Job: the soft cover on a prosthetic thumb, against which two fingers pinch objects of up to 1 kg. It must grip when wet, survive washing, and be replaceable by hand without glue. 300 a year.

It goes over a hard core. Measured along the core from the cover's edge (mm), the core is 10.8 across at the start, 10 at 12, and 11.4 from 26 to 28, where a dome 8.7 high closes it. The core bends by 17° over the first 24. A round rib stands 0.7 proud at 10.5. A collar 12.8 across backs the cover's edge. So do two steel plates, which lie from 1.5 to 3 either side of the middle; on the gripping side their shoulders reach 6.9 from the core's axis.

In a hard pinch expect about 15 N on the pad, and some pull along the thumb.

A grippy cover that stretches on and off has to be rubber; silicone stands water and soap. It is pressed in a mould over a mandrel with the core's bend and rib.

The inside is 0.2 mm a side smaller than the core. At the edge that is 10.4 mm on 10.8, or 4% stretch, enough to keep it snug without glue. A groove inside takes the core's rib and resists the pull along the thumb.

To go on, the narrowest part, 9.6 mm, must pass the core's 11.4 mm end. That is 19% stretch, easy for silicone, and the moulded cover leaves its mandrel the same way.

The wall is 2 mm as moulded, so that the pad gives a little round an object. Outside, the cover is 14.4 mm across at the edge, 13.6 at the waist and 15 at the pad, with a rounded end. At the edge it stands 0.8 mm outside the collar, so that rim doesn't touch what is held. The steel plates' shoulders would: at a reach of 6.9 mm their outer corners lie √(6.9² + 3²) = 7.5 mm from the axis, 0.3 mm outside the cover's 7.2, and meet an object that leans to one side. So the plates' designer is asked to cut the shoulders down by 1.3 mm, to 5.6. That brings their corners to √(5.6² + 3²) = 6.4 mm, level with the collar and 0.8 mm inside the cover. The collar still backs the cover's edge, so the cover needs no change for it.

The model, in FreeCAD:

```python
"""Thumb tip. X runs along the thumb from the pin of its middle joint, and the cover's edge is at X = 9.5; Y points to the gripping side."""

import math
import FreeCAD as App
import Part
from FreeCAD import Vector

TIP_STRAIGHT, TIP_BEND, TIP_REACH = 12, 17, 16  # lengths, fixed bend
TIP_ROOT, TIP_WAIST, TIP_BULB, TIP_DOME = 7.2, 6.8, 7.5, 10.5  # radii
TIP_FROM, TIP_WALL, TIP_STRETCH = 9.5, 1.8, 0.2
TIP_RIB = (10.5, 1, 0.7)  # along the tip, radius, height


def polar(r, angle):
    return Vector(r * math.cos(math.radians(angle)), r * math.sin(math.radians(angle)), 0)


def row_at(rows, x):
    """The sizes at x, on curves that pass through the rows and never overshoot them."""
    rates = [[(v - u) / (b[0] - a[0]) for u, v in zip(a, b)] for a, b in zip(rows, rows[1:])]
    slopes = [rates[0], *([2 * p * q / (p + q) if p * q > 0 else 0 for p, q in zip(a, b)] for a, b in zip(rates, rates[1:])), rates[-1]]
    k = max([0, *(i for i, r in enumerate(rows[:-1]) if r[0] <= x)])
    h = rows[k + 1][0] - rows[k][0]
    t = (x - rows[k][0]) / h
    return [(1 + 2 * t) * (1 - t) ** 2 * a + t * (1 - t) ** 2 * h * p + t * t * (3 - 2 * t) * b + t * t * (t - 1) * h * q
            for a, b, p, q in zip(rows[k], rows[k + 1], slopes[k], slopes[k + 1])]


def steps(start, end, count):
    return [start + (end - start) * k / count for k in range(count + 1)]


def tip_section(s):
    """The plane across a fingertip's spine, which has one fixed bend, at a length s from its rim."""
    def heading(u):
        return TIP_BEND * (1 - math.cos(math.pi * min(u / (2 * TIP_STRAIGHT), 1))) / 2
    centre = Vector(TIP_FROM, 0, 0)
    for k in range(20):
        centre = centre + polar(s / 20, heading(s * (k + 0.5) / 20))
    x_dir = polar(1, heading(s) - 90) + Vector(0, 0, 0.3)
    z_dir = polar(1, heading(s))
    return App.Placement(centre, App.Rotation(x_dir, z_dir.cross(x_dir), z_dir, "ZXY"))


def tip_body(inset=0.0):
    """A fingertip along X: round sections, closed by a dome."""
    bulb_at = TIP_STRAIGHT + TIP_REACH
    girth = [(0, TIP_ROOT), (TIP_STRAIGHT, TIP_WAIST), (bulb_at - 2, TIP_BULB), (bulb_at, TIP_BULB)]
    rings = [(s, row_at(girth, s)[1] - inset) for s in steps(0, bulb_at, round(bulb_at / 3))]
    rings += [(bulb_at + polar(TIP_DOME - inset, a).y, polar(TIP_BULB - inset, a).x) for a in (20, 40, 61, 84)]
    wires = []
    for s, r in rings:
        wire = Part.Wire(Part.makeCircle(r))
        wire.Placement = tip_section(s)
        wires.append(wire)
    return Part.makeLoft(wires, True, False, False, 8)


def ribbed_body(inset):
    along, radius, high = TIP_RIB
    rib = Part.makeTorus(TIP_WAIST - inset + high - radius, radius)
    rib.Placement = tip_section(along) * App.Placement(Vector(0, 0, 0), App.Rotation(Vector(0, 0, 1), 40))
    return tip_body(inset).fuse(rib)


result = tip_body().cut(ribbed_body(TIP_WALL + TIP_STRETCH))
Part.show(result)
```
